This part keeps a gauge's 3.3 kV conductor away from earthed metal and is its housing. Datum: the top of the steel collar below, 28.5 mm across.

- Below: the collar's 9 mm bore, free down to -12.9. In it: a ceramic nose, 4.8 mm, round a live rod, up to -1.9.
- On the axis: a live contact, 3.6 mm, from -0.4 upwards. From +1.6 it is inside the socket's insulator, 5.2 mm outside.
- Two 6.5 mm spacers on a 16 mm circle stand on the datum, 4.1 mm high. They carry an earthed steel bush, 25.2 mm across, up to +21.4, with a 9 mm eye in its floor. The heads of the two screws through the spacers, 7 mm across and earthed too, stand on that floor's lock washers, up to +11.8.
- A 28.5 mm washer covers the bush; the socket's threaded end reaches down to +13.6.

A magnet's 29 mm bore slides over it. Surface paths, live to earth: at least 12 mm. Bakes at 250 °C must loosen nothing. 500 a year.

A plastic that insulates at 3.3 kV and survives 250 °C leaves few choices; PEEK does both and turns well. It softens and grows when hot, so it carries no clamping force and no thread. The spacers pass 6.8 mm holes in its floor.

PEEK gains about 1.5 % on steel up to 250 °C. The 4 mm floor gains 0.06 mm under a bush 4.1 mm up, and the 21 mm height gains 0.32 mm in a 0.4 mm gap below the cover washer.

In the middle is one tube with a 5.5 mm bore, from -12 to +12.5. It overlaps the ceramic's nose by 10.1 mm and the socket's insulator by 10.9 mm. The shortest surface path, from the contact down the bore and round the lower end, is about 13 mm. The one up the bore and over the upper end to a screw head is hardly longer. The tube is 8.8 mm outside below and 8.5 mm above, where it passes the bush's eye and, by 0.25 mm, the screw heads. The outside is 28.5 mm, flush with its neighbours.

The model, in OpenSCAD:

```openscad
// Insulating body. Spigot and barrier form one tube round the live stem; it overlaps the ceramic's nose and the socket's insulator.

$fn = 96;

PLAY = 0.1;  // sliding fits, off the shaft
EDGE = 0.3;  // edge break
COLLAR_D = 28.5;
COLLAR_BORE = 9;
BODY_H = 21;
BODY_SPIGOT = 12;
BODY_EYE = 5.5;
BODY_BORE = 25.5;
BODY_FLOOR = 4;
BARRIER_D = 8.5;
BARRIER_TOP = 12.5;
BODY_SCREW_CIRCLE = 16;
SPACER_HOLE = 6.8;

spigot = COLLAR_BORE - 2 * PLAY;
eps = 0.01;

module half_section() {
    polygon([
        [BODY_EYE / 2, -BODY_SPIGOT],
        [spigot / 2 - EDGE, -BODY_SPIGOT],
        [spigot / 2, -BODY_SPIGOT + EDGE],
        [spigot / 2, 0],
        [COLLAR_D / 2 - EDGE / 2, 0],
        [COLLAR_D / 2, EDGE / 2],
        [COLLAR_D / 2, BODY_H - EDGE / 2],
        [COLLAR_D / 2 - EDGE / 2, BODY_H],
        [BODY_BORE / 2, BODY_H],
        [BODY_BORE / 2, BODY_FLOOR],
        [BARRIER_D / 2, BODY_FLOOR],
        [BARRIER_D / 2, BARRIER_TOP],
        [BODY_EYE / 2, BARRIER_TOP]
    ]);
}

module body() {
    difference() {
        rotate_extrude() half_section();
        for (a = [0, 180])
            rotate([0, 0, a])
                translate([BODY_SCREW_CIRCLE / 2, 0, -eps])
                    cylinder(d = SPACER_HOLE, h = BODY_FLOOR + 2 * eps);
    }
}

body();
```
